For the free-running nose wheels of a lawn mower: a tyre that rolls over turf and paving and softens a kerb knock of up to 250 N. Each mower has two, so 12,000 a year.

- The wheel body comes in two halves, pushed in from either side. Joined, it is 77 mm in diameter, with an 80 mm flange at each side from 11 to 12.7 mm off the middle plane.
- The axle stands 49 mm above the ground.
- The edge of the mower's body passes over the wheel 100 mm above the ground.
- The room is 30 mm wide, centred on the wheel.
- The wheel swivels on the spot, so the tyre is scrubbed sideways and must not creep off its body.
- Sun, rain and wet grass.

The axle height fixes the outside diameter at 98 mm, which leaves 10.5 mm of solid rubber over the body to cushion a kerb. EPDM takes the weather, and a solid section cannot go flat.

Scrubbing pushes the tyre sideways, so I do not rely on glue alone. The bore is 77 mm in the middle and opens to 80.2 mm over the last 2 mm at each side. The body's flanges sit in those recesses and trap the rubber from both sides. They end 0.3 mm below the tyre's faces.

The tread is 26 mm wide, with shoulders rounded at 6.5 mm so that it turns on the spot without digging in an edge. It is pressed from a weighed charge, in a mould that parts round the middle of the tread. The recesses then open towards the two mould halves.

The part in CadQuery (millimetres):

```python
"""Caster tyre, lying on its side: z runs along the axle, and z = 0 is the wheel's middle plane."""

import cadquery as cq

CASTER_R = 49
CASTER_W = 26
CASTER_RIM_R = 38.5
CASTER_RING = (36, 40)

half = CASTER_W / 2
bore, ring = CASTER_RIM_R + 0.03, CASTER_RING[1] + 0.1
tyre = (
    cq.Workplane("XZ")
    .polyline([
        (bore, 2 - half), (ring, 2 - half), (ring, -half), (CASTER_R, -half),
        (CASTER_R, half), (ring, half), (ring, half - 2), (bore, half - 2),
    ])
    .close()
    .revolve(360, (0, 0), (0, 1))
    .edges(cq.selectors.RadiusNthSelector(-1))
    .fillet(6.5)
)

result = tyre
```
